- Keeps a quadcopter's blades off a flat wall in a slow, level bump.
- Datum: the rotor's axis and the body's seam plane; x outward along the arm, z up.
- The blades sweep 115 mm radius. Their undersides are at z 30 near the hub and 39 at the tip.
- Walls meet the aircraft at 45 degrees to x, on either side. Reach toward them: at most 125 mm.
- Mount: a round pod, radius 21.8 at z 4, 21.2 at z 9, 20.2 at z 13 and 16.1 at z 21.
- The pod has two windows, y 3.9 to 10.7 on each side, sill at z 5. Inside, at x 12, a rib's lower edge is at z 15.4.
- A separate clip holds the guard; its prongs pass at y 4 to 5.4 each side, z 5.1 to 7.8.
- Bump: 700 g at 0.2 m/s on two guards, 7 mJ each.
- 240,000 a year, outdoors.

The guard should bend and spring back, so I choose polypropylene, in a UV-stabilised grade, because the plain one turns brittle in sunlight.

A full hoop is not needed, because a flat wall needs only something ahead of the disc at the outer corner. The loop leaves a saddle on the pod, passes under the disc and comes outside it only there. Toward a wall it reaches about 118.5 mm, 3.5 mm beyond the blades; a test must show that it stops within that. It climbs from z 13 to about 28. Its bar is deepest, 7 mm, along the sides that carry the bump back to the pod, and thins to 2.6 x 3.4 mm at the nose.

The saddle follows the pod's curve with 0.05 mm clearance. Two lugs enter the windows between sill and rib, so the loop cannot tip. A 12 mm notch lets the clip's prongs through. The mould parts along the rising loop, and one slide forms the lugs and the saddle's inner face.

The part in CadQuery (millimetres):

```python
"""Guard."""

import math
import cadquery as cq

DRAFT = 0.6
LEAD_IN = 0.5
HALF_WIDTH = 22
CROWN = 26.8
CROWN_FULLNESS = 3
CROWN_TAPER = 0.09
HULL_LEAN = 0.045
GUARD_WINDOW_Y = (3.9, 10.7)
GUARD_SILL = 5
GUARD_ROWS = [(25, 5, 5.6, 3.6), (34, 12, 5.4, 4), (48, 23.5, 4.6, 4.2), (67, 39.5, 3.8, 5), (85, 53.5, 3.4, 6.4), (98, 60.5, 3.2, 7),
              (106.5, 59, 3, 5.8), (113, 48.5, 2.8, 4.2), (118, 33, 2.6, 3.4), (121.5, 17, 2.6, 3.4), (122.5, 0, 2.6, 3.4)]
GUARD_RISE = [(0, 13), (48, 13), (68, 15), (85, 20), (100, 25.5), (112, 28), (160, 29)]
SADDLE = [(23.2, 4.8), (23.5, 13), (21, 18.5), (19.9, 19), (16.4, 23.5)]  # radius and height of its outer face
SADDLE_W, SADDLE_TOP_W, FORK_X, FORK_H = 26, 18, 29, 4.4
LUG_X, LUG_Y, LUG_TOP, NOTCH_W = 12, 7.2, 15.3, 12
GUARD_PRONG_TOP = 7.8


def tan(degrees):
    return math.tan(math.radians(degrees))


def smooth(rows, at):
    """The size at a place, on a curve that passes through the rows without overshoot and ends level."""
    rates = [(b[1] - a[1]) / (b[0] - a[0]) for a, b in zip(rows, rows[1:])]
    slopes = [0, *(2 * p * q / (p + q) if p * q > 0 else 0 for p, q in zip(rates, rates[1:])), 0]
    k = min(max(sum(row[0] <= at for row in rows) - 1, 0), len(rows) - 2)
    (x0, a), (x1, b) = rows[k:k + 2]
    step = x1 - x0
    t = (at - x0) / step
    return (1 - t) ** 2 * ((1 + 2 * t) * a + t * step * slopes[k]) + t * t * ((3 - 2 * t) * b + (t - 1) * step * slopes[k + 1])


def span(limits):
    """Middle and length of a pair of limits."""
    return (limits[0] + limits[1]) / 2, limits[1] - limits[0]


def hull_point(angle):
    """A point of the pod's skin, from the ridge (angle 0) to the seam (90)."""
    out, rise = abs(math.sin(math.radians(angle))), abs(math.cos(math.radians(angle)))
    size = (out ** CROWN_FULLNESS + rise ** CROWN_FULLNESS) ** (-1 / CROWN_FULLNESS)
    rise *= size
    out *= size * (1 - HULL_LEAN * rise - CROWN_TAPER * rise ** 2)
    return cq.Vector(0, out * HALF_WIDTH, rise * CROWN)


def pod_nose(gap):
    """The pod's round outside with a gap, about the rotor's axis."""
    points = []
    for angle in range(0, 91, 9):
        point, step = hull_point(angle), -0.5 if angle == 90 else 0.5
        normal = cq.Vector(1, 0, 0).cross((hull_point(angle + step) - point) * (1 / step)).normalized()
        y = point.y + normal.y * gap if angle > 0 else 0
        z = point.z + normal.z * gap if angle < 90 else 0
        points.append(cq.Vector(0, y, z))
    curve = cq.Edge.makeSpline(points, parameters=list(range(len(points))))
    center = cq.Vector(0, 0, 0)
    outline = cq.Wire.assembleEdges([curve, cq.Edge.makeLine(points[-1], center), cq.Edge.makeLine(center, points[0])])
    return cq.Solid.revolve(outline, [], 360, center, cq.Vector(0, 0, 1))


def guard_loop():
    rows = GUARD_ROWS + [(x, -y, w, h) for x, y, w, h in GUARD_ROWS[-2::-1]]
    stops = [cq.Vector(x, y, 0) for x, y, _, _ in rows]
    knots = [0.0]
    for a, b in zip(stops, stops[1:]):
        knots.append(knots[-1] + (b - a).Length)
    path = cq.Edge.makeSpline(stops, parameters=knots)
    places = [0.0] + [path.trim(0, knot).Length() / path.Length() for knot in knots[1:]]
    sections = []
    for k in range(2 * len(rows) - 1):
        at = (places[k // 2] + places[(k + 1) // 2]) / 2
        width, height = [smooth([(place, row[i]) for place, row in zip(places, rows)], at) for i in (2, 3)]
        middle, across = path.positionAt(at), path.tangentAt(at).cross(cq.Vector(0, 0, 1))
        points = []
        for a, b in ((1, 0), (0.76, 0.76), (0, 1), (-0.76, 0.76), (-1, 0), (-0.76, -0.76), (0, -1), (0.76, -0.76)):
            point = middle + across * (a * width / 2)
            points.append(point + cq.Vector(0, 0, smooth(GUARD_RISE, point.x) + b * height / 2))
        section = cq.Edge.makeSpline(points[2:] + points[:2], periodic=True, parameters=list(range(9)))
        sections.append(cq.Wire.assembleEdges([section]))
    return cq.Solid.makeLoft(sections)


def make_guard():
    """A loop on a saddle. Two lugs plug into the pod's front windows; the retainer keeps the saddle on the pod."""
    low, high, level = SADDLE[0][1], SADDLE[-1][1], GUARD_RISE[0][1]
    half = [(SADDLE_W / 2 - 0.3, low), (SADDLE_W / 2, level), (SADDLE_TOP_W / 2, high)]
    front = cq.Workplane("YZ").polyline(half + [(-y, z) for y, z in half[::-1]]).close().extrude(30)
    fork = (
        cq.Workplane("XY", origin=(FORK_X - 5, 0, level))
        .placeSketch(cq.Sketch().rect(10, 2 * GUARD_ROWS[1][1] - 5).vertices().fillet(3))
        .extrude(FORK_H / 2, taper=8)
        .mirror("XY", (0, 0, level), union=True)
    )
    depth = GUARD_PRONG_TOP + 0.3 - low
    grow = depth * tan(DRAFT)
    notch = (
        cq.Workplane("XY", origin=(20, 0, low))
        .rect(12 + 2 * grow, NOTCH_W + 2 * grow)
        .extrude(depth, taper=DRAFT)
    )
    saddle = (
        cq.Workplane("XZ")
        .polyline([(0, low), *SADDLE, (0, high)])
        .close()
        .revolve(360, (0, 0), (0, 1))
        .intersect(front)
        .union(fork)
        .cut(pod_nose(0.05))
        .cut(notch)
    )

    (y, width), (z, height) = span((LUG_Y, GUARD_WINDOW_Y[1] - 0.1)), span((GUARD_SILL + 0.05, LUG_TOP))
    lugs = (
        cq.Workplane("ZY", origin=(23, 0, 0))
        .pushPoints([(z, y), (z, -y)])
        .rect(height, width)
        .extrude(23 - (LUG_X - 2), taper=DRAFT)
        .faces("<X")
        .edges()
        .chamfer(LEAD_IN)
        .intersect(cq.Workplane("XY").circle((2 * SADDLE[0][0] - 1.5) / 2).extrude(high))
    )
    return saddle.union(lugs).union(cq.Workplane(obj=guard_loop()))


result = make_guard()
```
